Users look into a cold chamber through a sliding window and push it up a 15° slope to reach inside. Design the frame that holds the glass and is gripped by hand. Heights are from the frame's underside, y from its middle.
- Rails: grooves 9.7 mm high, their floors at y = ±212.5 and inner faces at ±203. A 2 mm pile strip lies in the top of each groove and should be pressed slightly, to hold the window where it is left.
- Closed, it must cover a seat of 285 x 384 mm, with a flat underside for a 7 mm wide seal along that outline.
- Glass: 240 x 384 x 4 mm, on tape 7 mm wide and 1 mm thick, its top flush for a heating film.
- Two sprung contacts, 5 mm in diameter, at y = ±197.5, near the upper end, pass through to tracks below.
- Handle: within y = ±203 and 40 mm high.
- Pushing force about 12 N. Wiped with 70% ethanol.
- 150 a year.

Glass bed, sliding edges and handle are one piece of cast polyurethane. Every feature opens up or down, so a simple two-part soft tool makes it, which fits 150 a year.

The frame is 296 x 424 mm and 8 mm thick. With the 2 mm pile it fills 10 mm of a 9.7 mm groove, so the pile is pressed 0.3 mm; whether that holds the window on the slope is to be tested. Each side has 0.5 mm of play.

The glass lies in a recess 243 x 387 mm and 5 mm deep: 1 mm of tape and 4 mm of glass end flush. A 3 mm ledge carries the tape, and takes no more of the view than the tape does.

The handle runs across the lower end, 402 mm wide and 36 mm high, with a shallow scoop for the fingers. It is hollow underneath, because a solid bar 26 mm thick would sink as it cures. The hollow ends at y = ±185, where the seal begins, so the seal has its full 7 mm of backing. A hollow 5 mm longer at each end would leave it only 2 mm there, over a length of 14 mm.

The part in CadQuery (millimetres):

```python
"""Window frame."""

import cadquery as cq

WINDOW_L = 296
WINDOW_HALF = 212
WINDOW_T = 8
PANE = (240, 384, 4)
GLAZING = (7, 1)
CONTACT_X = 7
CONTACT_Y = 197.5
PANE_X = 15 + PANE[0] / 2


def block(x0, x1, y0, y1, z0, z1, r=0):
    """A box between the given limits; r rounds its upright edges."""
    body = cq.Workplane("XY", origin=(x0, y0, z0)).box(x1 - x0, y1 - y0, z1 - z0, centered=False)
    return body.edges("|Z").fillet(r) if r else body


def centred(length, width, z0, z1, r, at):
    x, y = at
    return block(x - length / 2, x + length / 2, y - width / 2, y + width / 2, z0, z1, r)


grip = block(WINDOW_L - 38, WINDOW_L - 12, -201, 201, 0, 36).edges("|Z or >Z").fillet(9)
scoop = cq.Workplane("YZ", origin=(WINDOW_L - 45, 0, 36 + 594)).circle(600).extrude(40)
grip = grip.cut(scoop)  # finger scoop
grip = grip.cut(centred(10, 52, 35, 36, 2, (WINDOW_L - 25, -117)))  # the badge's seat

ribs = (
    cq.Workplane("XY", origin=(WINDOW_L - 7, 0, 15))
    .rarray(1, 31, 1, 11)
    .rect(10, 2)
    .extrude(2)
)

frame = (
    block(0, WINDOW_L, -WINDOW_HALF, WINDOW_HALF, 0, WINDOW_T)
    .union(grip)
    .union(block(WINDOW_L - 20, WINDOW_L, -201, 201, 0, 16, 2))
    .union(ribs)
    .cut(block(WINDOW_L - 32, WINDOW_L - 18, -185, 185, 0, 24, 4))  # the hollow ends where the seal begins
    .cut(centred(PANE[0] + 3, PANE[1] + 3, WINDOW_T - PANE[2] - GLAZING[1], WINDOW_T, 4, (PANE_X, 0)))
    .cut(centred(PANE[0] - 2 * GLAZING[0], PANE[1] - 2 * GLAZING[0], 0, WINDOW_T, 6, (PANE_X, 0)))
)

contacts = (
    cq.Workplane("XY")
    .pushPoints([(CONTACT_X, -CONTACT_Y), (CONTACT_X, CONTACT_Y)])
    .circle(5.2 / 2)
    .extrude(WINDOW_T)
)

result = frame.cut(contacts)
```
